When a plug-in unit is pushed onto a live busway, this contact has to touch the duct's earth bar before the phase contacts meet theirs, 70 mm behind the duct's face, and then stay pressed on it with about 50 N. It mounts on the bare steel side of a saddle, held by two M4 screws 10 mm in front of the duct's face and 24 mm apart along the busway; the saddle supports it for 7 mm beyond the screws, the bar's contact face lies 7.7 mm outside the saddle's side, and a guide plate limits the room to 18.7 mm. The rooms are dry, and 3,000 are needed a year.

The part must be spring, conductor and lead-in at once, so it is one strip of phosphor bronze, 30 x 1.9 mm, silver plated for the contact. Laser cutting and two bends need no die at 3,000 a year.

The strip slopes out to a crest 11.7 mm above the saddle, and the bar pushes it back 4 mm. With 73 mm free, its rate is 3 x 110,000 x 17.1 / 73^3 = 14.5 N/mm, so it presses with about 58 N. The root sees 58 x 73 / 18 = 235 MPa, which spring-temper bronze stands.

Past the crest the end turns back in, so that it slips under the bar's edge. This slope meets the bar 78 mm behind the duct's face, more than 7 mm before the phases if the bars' edges are level and the phase bars stand centred.

The screws would leave only 0.75 mm of metal beside their holes in a 30 mm strip, so the foot widens to 38 mm. The bends keep an inside radius of two thicknesses.

The model, in OpenSCAD:

```openscad
// Earth stab. The origin lies on the saddle's side, midway between the screws.
// The duct's face is at x = -10 and the strip runs into the duct toward -x; z points away from the saddle.

$fn = 96;

STRIP = 1.9;
BAR = 4.76;
CLEAR_4 = 4.5;
STAB_WIDTH = 30;
ACCESS_PITCH = 24;
BEND_STEPS = 24;

function left(a, b) = [a.y - b.y, b.x - a.x] / norm(b - a);

function reversed(points) = [for (i = [len(points) - 1:-1:0]) points[i]];

// One bend, as an arc that is shifted to the left of the centre line.
function bend(corner, before, after, radius, shift) =
    let (
        turn = sign(cross(before, after)),
        centre = corner + turn * radius * (before + after) / (1 + before * after),
        start = atan2(before.y, before.x),
        sweep = asin(cross(before, after))
    )
    [for (i = [0:BEND_STEPS])
        let (angle = start + sweep * i / BEND_STEPS)
        centre + (shift - turn * radius) * [cos(angle), sin(angle)]];

// One face of the strip, from end to end.
function face(path, radius, shift) =
    let (
        last = len(path) - 1,
        lefts = [for (i = [0:last - 1]) left(path[i], path[i + 1])]
    )
    concat(
        [path[0] + shift * lefts[0]],
        [for (i = [1:last - 1])
            each bend(path[i], lefts[i - 1], lefts[i], radius, shift)],
        [path[last] + shift * lefts[last - 1]]
    );

// Strip bent along a centre line, to the radius on that line.
module bent(path, width, thickness, radius) {
    rotate([90, 0, 0])
        linear_extrude(width, center = true)
            polygon(concat(
                face(path, radius, thickness / 2),
                reversed(face(path, radius, -thickness / 2))
            ));
}

module panel(x0, x1, y0, y1, corner) {
    offset(r = corner)
        translate([x0 + corner, y0 + corner])
            square([x1 - x0 - 2 * corner, y1 - y0 - 2 * corner]);
}

module spring() {
    path = [for (p = [[0, 0], [-25, 0], [-80, 10], [-93, 3]]) p + [0, STRIP / 2]];
    difference() {
        union() {
            bent(path, STAB_WIDTH, STRIP, 2.5 * STRIP);
            linear_extrude(STRIP)
                panel(-7, 7, -19, 19, 2);
        }
        for (side = [1, -1])
            translate([0, side * ACCESS_PITCH / 2, 0])
                cylinder(d = CLEAR_4, h = 2 * BAR, center = true);
    }
}

spring();
```
